Under a robot's outer arm is a service opening for its drive belts, 210 x 68 mm with 10 mm corners. Close it so that no finger or loose screw gets in, and so that a technician can open it with one hex key.

Take the opening's centre as datum. The arm's underside is flat there and 6 mm thick, with six M3 threads at -85, 0 and +85 mm along the arm and 39 mm to each side. The flat face is 116 mm wide. Lengthwise you have 142 mm toward the tool and 119 mm toward the elbow before other pieces begin.

The inner arm sweeps past 7 mm below this face, so nothing may hang down that far, screw heads included. All moving parts inside stay above the opening. We need 400 a year; the cover carries only its own weight and the odd knock.

Everything inside stays above the opening, so a flat plate will do and nothing needs bending. It is laser cut from 2 mm 5052 and tumbled so that the edges don't cut a technician's hand.

The plate is 228 x 86 mm, a lap of 9 mm round the opening. That leaves 5 mm to the nearest piece at the elbow end. The six holes are 3.4 mm for M3 and keep 2.3 mm of metal to the long edges.

Height is the tight point. The plate's 2 mm and a button head's 1.65 mm make 3.65 mm, which leaves 3.35 mm to the inner arm. With cap heads, 3 mm high, only 2 mm would remain. The corners have a radius of 10 mm, like the opening's.

CAD program (CadQuery, mm):

```python
"""Belt cover. The origin is on the elbow's axis, with the opening's centre at x = -195 and the tool toward -x; the top face, z = 2, lies against the arm."""

import cadquery as cq

CLEAR = {3: 3.4, 4: 4.5, 5: 5.5, 6: 6.6, 8: 9}
HATCH, HATCH_LAP, HATCH_T = (-300, -90, 34), 9, 2  # in the floor, to fit, see and gauge the belts: front, rear, half width
HATCH_SCREWS = [(x, side * (HATCH[2] + 5)) for x in (-280, -195, -110) for side in (-1, 1)]


def rounded_box(x0, x1, half, radius, z, height):
    return (
        cq.Workplane("XY", origin=((x0 + x1) / 2, 0, z))
        .rect(x1 - x0, 2 * half)
        .extrude(height)
        .edges("|Z")
        .fillet(radius)
    )


front, rear, half = HATCH
cover = rounded_box(front - HATCH_LAP, rear + HATCH_LAP, half + HATCH_LAP, 10, 0, HATCH_T)
bores = cq.Workplane("XY").pushPoints(HATCH_SCREWS).circle(CLEAR[3] / 2).extrude(HATCH_T)

result = cover.cut(bores)
```
